- Foot and crash guard for the tip of a quadcopter's arm, held without screws. It may need the motor off to be removed.
- Datum: motor axis, x outward along the arm, y across. The arm is 6 thick, and its underside must stand 8 above the ground.
- The tip's outline, before its corners are rounded by about 2 to 3, runs through (7.4, −10.7), (17.5, 2.7), (17.5, 7.3), (10.7, 7.3) and (5.8, 10.1). Behind these lobes the pad draws in to a waist, with corners at (−0.5, −7.5) and (−0.5, 7.5) before they are rounded by 4.
- A window through the tip has an inward-facing wall at x 15, flat from y 2.5 to 4.0.
- Above the arm, nothing may stand within the motor's 22 mm base. The turning bell overhangs beyond it.
- The motor's four M3 screws, on a 16 mm circle at 45° to the arm, must stay reachable from below.
- Landings and knocks up to 150 N, on grass and grit.
- The shop can't print rubber-like plastic.
- 1,000 a year.

Without a soft plastic, the spring has to come from shape. I print a boot in PA12, the foot down, with 0.15 clearance round the arm.

It is pushed on from outside. A thin wing closes behind a lobe of the motor pad, and a 0.45 high barb rises into the window and catches its far wall. The barb rides on a tongue 0.8 thick inside the hollow foot, so it can dip on the way in. It hangs free there, so the boot has to be printed in powder: supports under the tongue could hardly be got out. With the motor off, a small blade through the window frees it.

The foot has a 1.8 sole and sloping sides. Above the arm, the lip starts 11 from the motor's axis, only 0.6 thick, and climbs at 22° under the bell. It tops out 1.8 above the arm, 13.6 from the axis, and I have no height for the bell. With each type of motor, turn the bell by hand and see that it clears before the first run. The floor is cut away beneath the motor's screws.

PA12 is harder than rubber and cushions less, so the 150 N landing has to be tested.

The model, in CadQuery:

```python
"""Bumper CW. A boot that is pushed over the arm's horn until its wing closes and its barb springs up into the pad's window; a small blade through the window frees it.

The origin is on the motor's axis at the ground, z up. Here x and y are the quadcopter's, to the right as one faces its nose and toward the tail, and the arm runs at 38.2 degrees to x. The brief's x and y, along and across the arm, are called u and v.
"""

import math
import cadquery as cq

MOTOR_X, MOTOR_Y = 105, 82.5
ARM_ANGLE = math.degrees(math.atan2(MOTOR_Y, MOTOR_X))
ARM_T = 6
FOOT_H = 8
MIDDLE_Z = FOOT_H + ARM_T
PRINT_GAP = 0.15
NECK = (-15, 4)
PAD_SIDE = [(*NECK, 0), (-5.5, 11.5, 2), (-0.5, 7.5, 4)]
PAD_TIP = [(7.4, -10.7, 3), (17.5, 2.7, 2), (17.5, 7.3, 1.8), (10.7, 7.3, 2), (5.8, 10.1, 2.5)]
LATCH_U = 15  # the far wall of the pad's window, behind which the bumper latches
BUMPER_X = 14
BUMPER_PLAN = [(8.2, -7.8), (BUMPER_X, -3.8), (BUMPER_X, 18.8), (12.5, 20.3), (6.8, 20.3), (3.3, 14.9), (-2.7, 14), (-3.7, 10.6), (0, 8.5), (8.2, -2)]
BUMPER_CROWN = [(12.8, 1), (12.8, 18.3), (11.9, 19.2), (7.4, 19.2), (3.7, 13.3)]
BUMPER_KEEL = [(-5, 6.5), (3, 6.5, 2), (4.8, 4.5, 2), (6, 0, 1.5), (8.4, 0, 1.5), (15, 6.8), (15, 17), (-5, 17)]
BUMPER_SKID = [(-8, 6.8), (3.3, 6.5, 3), (12, 0, 5), (19.5, 0, 1), (21, 5), (21, 17), (-8, 17)]
BUMPER_H, BUMPER_CROWN_H, BUMPER_CHAMFER = 15.2, 0.6, 0.6
LIP_U, LIP_EDGE, LIP_SLOPE = 11, 0.6, 22  # nothing stands above the pad within a motor base of 22; the bell has to pass over the crown
BUMPER_FLOOR = (4.3, 3.3)  # clear of the motor screws
MOUTH_U, MOUTH_V = 6, (-9.4, 9.8)  # between the wings: the thin one springs 0.5 and closes behind the pad's lobe
FLOOR_RAMP_U, FLOOR_RAMP = (5, 11), 0.5  # leads the horn in
CORE_KEEL = [(7, 1.8), (8, 1.8), (12.2, 6.1)]  # the hollow of the foot, in x, z
CORE_SKID = [(7.5, 5.5), (12.6, 1.8), (18.9, 1.8)]  # and in y, z
TONGUE_X, TONGUE_Y, TONGUE_T = (7.7, 10.3), 9.8, 0.8  # a spring tongue in the hollow carries the barb
BARB_V, BARB_H, BARB_RAMP = (2.5, 4.1), 0.45, 1.6


def outline(plane, corners, radius=0):
    """A closed wire through the corners, each rounded by its own radius or the common one."""
    path = cq.Workplane(plane)
    for i, (x, y, *own) in enumerate(corners):
        r = own[0] if own else radius
        corner = cq.Vector(x, y)
        back = (cq.Vector(*corners[i - 1][:2]) - corner).normalized()
        ahead = (cq.Vector(*corners[(i + 1) % len(corners)][:2]) - corner).normalized()
        half = back.getAngle(ahead) / 2
        start = corner + back * (r / math.tan(half))
        path = path.lineTo(start.x, start.y) if i else path.moveTo(start.x, start.y)
        if r:
            middle = corner + (back + ahead).normalized() * (r / math.sin(half) - r)
            end = corner + ahead * (r / math.tan(half))
            path = path.threePointArc((middle.x, middle.y), (end.x, end.y))
    return path.close()


def along_arm(corners, v=(-30, 30)):
    """A prism across the arm through corners (u, z)."""
    prism = cq.Workplane("XZ", origin=(0, v[1], 0)).polyline(corners).close().extrude(v[1] - v[0])
    return prism.rotate((0, 0, 0), (0, 0, 1), ARM_ANGLE)


def bumper_core():
    """The hollow of the foot, less the tongue that reaches into it from the far wall."""
    far = CORE_SKID[-1][0]
    keel, skid = (
        cq.Workplane(plane)
        .polyline([(profile[0][0], roof), *profile, (profile[-1][0], roof)])
        .close()
        .extrude(30, both=True)
        for plane, profile in (("XZ", CORE_KEEL), ("YZ", CORE_SKID))
    )
    tongue = cq.Workplane("XY", origin=(TONGUE_X[0], TONGUE_Y, floor - TONGUE_T)).box(
        TONGUE_X[1] - TONGUE_X[0], far - TONGUE_Y, TONGUE_T, centered=False
    )
    return keel.intersect(skid).cut(tongue)


floor, roof, (toe, crest), rise = FOOT_H - PRINT_GAP, MIDDLE_Z + PRINT_GAP, FLOOR_RAMP_U, 10 * math.tan(math.radians(LIP_SLOPE))
catch = LATCH_U - PRINT_GAP

# the outer end of the arm, over which the bumper fits
pad = [(u, -v, r) for u, v, r in PAD_SIDE] + PAD_TIP + PAD_SIDE[::-1]
pocket = (
    outline("XY", pad)
    .offset2D(PRINT_GAP)
    .extrude(roof)
    .rotate((0, 0, 0), (0, 0, 1), ARM_ANGLE)
)
horn = pocket.cut(
    along_arm([(-30, 0), (30, 0), (30, floor), (crest, floor), (toe, floor - FLOOR_RAMP), (-30, floor - FLOOR_RAMP)])
)

crown = (
    cq.Workplane("XY", origin=(0, 0, BUMPER_H))
    .polyline(BUMPER_CROWN)
    .close()
    .extrude(BUMPER_CROWN_H, taper=45)
)
barb = along_arm([(catch - BARB_RAMP - 0.3, floor), (catch, floor), (catch, FOOT_H + BARB_H), (catch - 0.3, FOOT_H + BARB_H)], BARB_V)
bumper = (
    outline("XY", BUMPER_PLAN, 0.8)
    .extrude(BUMPER_H)
    .faces(">Z")
    .edges()
    .chamfer(BUMPER_CHAMFER)
    .union(crown)
    .intersect(outline("XZ", BUMPER_KEEL).extrude(30, both=True))
    .intersect(outline("YZ", BUMPER_SKID).extrude(30, both=True))
    .cut(horn)
    .cut(bumper_core())
    .union(barb)
)

lip = [(LIP_U, MIDDLE_Z), (LIP_U, roof + LIP_EDGE), (LIP_U + 10, roof + LIP_EDGE + rise)]
bumper = bumper.cut(along_arm([(-30, MIDDLE_Z), *lip, (-30, lip[-1][1])]))  # open above for the motor

mouth = along_arm([(-30, 0), (MOUTH_U, 0), (MOUTH_U, MIDDLE_Z), (-30, MIDDLE_Z)], MOUTH_V)
kept_floor = cq.Workplane("XY", origin=(*BUMPER_FLOOR, 0)).box(30, 30, 30, centered=False)
bumper = bumper.cut(pocket.union(mouth).cut(kept_floor))  # open below for its screws

result = bumper
```
